- Fixed wall between two oil chambers of a vane actuator, and the stop for its vanes.
- Datum: the rotor's axis at one end of the chamber, with Y through the middle of the wall.
- The chamber has a 96 mm bore and is 66 mm long. The turning steel hub is 66 mm across.
- Two opposite vanes, 12 mm thick with 3 mm root fillets, lie along X in mid-position. They must stop after 23 degrees either way.
- The end plates take 6 mm pins at Y 36: X −17.5 at the near end and X 17.5 at the far end.
- Oil for the near plate must pass along the wall at X 9.9, Y 38.5.
- Pressure differs by up to 12 MPa across it, and leakage must stay small.
- Two a year.

The stop angle gives the shape: a sector whose flat flanks lie parallel to the vane's face when it arrives 23 degrees from the middle. The whole flank then takes the blow, not an edge. The inner corners have 3.5 mm fillets to clear the vane's 3 mm roots.

I mill it from phosphor bronze, which can touch the steel hub without seizing. It stands 0.15 mm off the hub and 0.05 mm off the bore and each end. A 4 mm groove round all four sides holds a squeezed seal that closes those gaps.

Oil pushes the flank with 12 × 15 × 66 = 11.9 kN. Two hardened 6 mm dowels, pressed 11.5 mm deep, share it at 210 MPa of shear.

The 4.8 mm oil way runs the full length. Both dividers have it, so they are one piece to make.

CAD program (build123d, mm):

```python
"""Pitch divider."""

from functools import cache
from build123d import *

VANE_BORE = 96
VANE_HUB = 66
VANE_L = 66
VANE_T = 12
VANE_FILLET = 3
VANE_PLAY = 0.05
VANE_HUB_PLAY = 0.15
DIVIDER_PIN = (17.5, 36)
SEAL_W = 4
SEAL_GLAND = 2.5
OIL_WAY = 4.8
FEED_Y = 38.5
VALVE_PORT_R = 9.9
PITCH_RANGE = (-2, 42)
PITCH_STOP = (PITCH_RANGE[1] - PITCH_RANGE[0]) / 2 + 1  # from mid-position; the vanes stop one degree past each end of their working range
Z = Vector(0, 0, 1)
BACKWARD = Rot(90, 0, 0)  # a sketch's x and y become X and Z
TIGHT = 0.03
CUT = Mode.SUBTRACT


def level(points, z):
    return [(x, y, z) for x, y in points]


def facing(point, way, x=None):
    """A place whose +Z points the given way."""
    return Plane(origin=point, x_dir=x, z_dir=way).location


def seats(points, way, frame=Location()):
    return [frame * facing(p, way) for p in points]


def rod(d, z0, z1, mode=Mode.ADD):
    with Locations((0, 0, (z0 + z1) / 2)):
        Cylinder(d / 2, abs(z1 - z0), mode=mode)


def block(xs, ys, zs, mode=Mode.ADD):
    with Locations((sum(xs) / 2, sum(ys) / 2, sum(zs) / 2)):
        Box(*(abs(b - a) for a, b in (xs, ys, zs)), mode=mode)


def span(size):
    return -size / 2, size / 2


def bore(points, way, *profile):
    """Cuts a hole of the profile (radius, depth) at each point."""
    rim = Wire.make_polygon([(0, 0, 0), *((r, 0, depth) for r, depth in profile), *([(0, 0, profile[-1][1])] if profile[-1][0] else [])])
    with Locations(*seats(points, way)):
        add(Solid.revolve(Face(rim), 360, Axis.Z), mode=CUT)


def drill(d, points, way, depth, blind=False):
    bore(points, way, (d / 2, 0), (d / 2, depth), *[(0, depth + 0.3 * d)] * blind)


FEEDS = [(-VALVE_PORT_R, FEED_Y), (VALVE_PORT_R, FEED_Y)]
VANE_ENDS = (VANE_PLAY, VANE_L - VANE_PLAY)
DIVIDER_PINS = [(-DIVIDER_PIN[0], DIVIDER_PIN[1], VANE_ENDS[0]), (*DIVIDER_PIN, VANE_ENDS[1])]


def seal_frame(inner, outer, thickness, grown=0):
    """The seal groove's shape, in XY: X from one radius to the other, Y along the chamber. It reaches past the chamber's walls by grown, so that the cut is open."""
    with BuildPart() as frame:
        block((inner - grown, outer + grown), (-grown, VANE_L + grown), span(thickness))
        block((inner + SEAL_GLAND, outer - SEAL_GLAND), (SEAL_GLAND, VANE_L - SEAL_GLAND), span(thickness), CUT)
    return frame.part


def divider(stop):
    """A sector whose flanks are the vanes' stops."""
    with BuildPart() as sector:
        rod(VANE_BORE - 2 * VANE_PLAY, *VANE_ENDS)
        rod(VANE_HUB + 2 * VANE_HUB_PLAY, *VANE_ENDS, CUT)
        for turn in (stop, -stop):
            with Locations(Rot(0, 0, turn)):
                block(span(2 * VANE_BORE), (-VANE_BORE, VANE_T / 2), VANE_ENDS, CUT)
        fillet(sector.edges().filter_by(Axis.Z).sort_by(Axis.Y)[:2], VANE_FILLET + 0.5)
        add(Rot(0, 0, 90) * BACKWARD * seal_frame(VANE_HUB / 2, VANE_BORE / 2, SEAL_W, 1), mode=CUT)
        for point, way in zip(DIVIDER_PINS, (Z, -Z)):
            drill(6 - TIGHT, [point], way, 12, blind=True)
        drill(OIL_WAY, level(FEEDS[1:], 0), Z, VANE_L)
    return sector.part


@cache
def make_pitch_divider():
    return divider(PITCH_STOP)


result = make_pitch_divider()
```
